A field vehicle of about 290 kg, loaded, needs points on its nose where a recovery hook up to 45 mm across can pull 1,500 N straight ahead. Each point stands on a vertical wall of 2 mm mild steel, which reaches 41 mm below and 119 mm above the line of pull, and a side plate or rib stands behind the wall in the same plane; nothing may reach more than 100 mm ahead of it. Hands and webbing will rub on the part in mud and rain, and 240 are needed a year.

The pull runs in the plane of the plate behind the wall, so a flat upright eye passes it straight on. I cut it by laser from 6 mm S235, which welds to the nose, and tumble it so that its edges don't cut hands or webbing.

A 54 mm hole lets the 45 mm hook through with room to turn. Its centre is 40 mm from the wall, which leaves 13 mm behind the hole, and the eye ends at 79 mm.

The ring is 12 mm wide. Treated as a free ring of 33 mm mean radius, it sees 0.318 x 1,500 x 33 = 15.7 Nm under the hook. Over a section modulus of 144 mm³ that is about 110 MPa, under half the yield of 235 MPa.

The root widens to 80 mm for a long weld. It reaches 39 mm down, just short of the wall's lower edge.

CAD program (CadQuery, mm):

```python
"""Tow eye, drawn lying flat: the wall is at x = 0, the line of pull at y = 0, and +y is up on the vehicle."""

import cadquery as cq

TOW_T = 6
TOW_R = 39
TOW_EYE = 54
TOW_REACH = 40

# wall flange and the web that runs out to the eye
flange = (
    cq.Workplane("XY")
    .polyline([
        (0, -TOW_R),
        (10, -TOW_R),
        (14, 6 - TOW_R),
        (TOW_REACH, 6 - TOW_R),
        (TOW_REACH, TOW_R - 6),
        (14, TOW_R - 6),
        (10, TOW_R + 2),
        (0, TOW_R + 2),
    ])
    .close()
    .extrude(TOW_T)
    .edges("|Z")
    .edges(cq.selectors.BoxSelector((9, -TOW_R - 5, -1), (11, TOW_R + 5, TOW_T + 1)))
    .fillet(2)
)

disc = cq.Workplane("XY").center(TOW_REACH, 0).circle(TOW_R).extrude(TOW_T)
hole = cq.Workplane("XY").center(TOW_REACH, 0).circle(TOW_EYE / 2).extrude(TOW_T)

eye = flange.union(disc).cut(hole)

result = eye
```
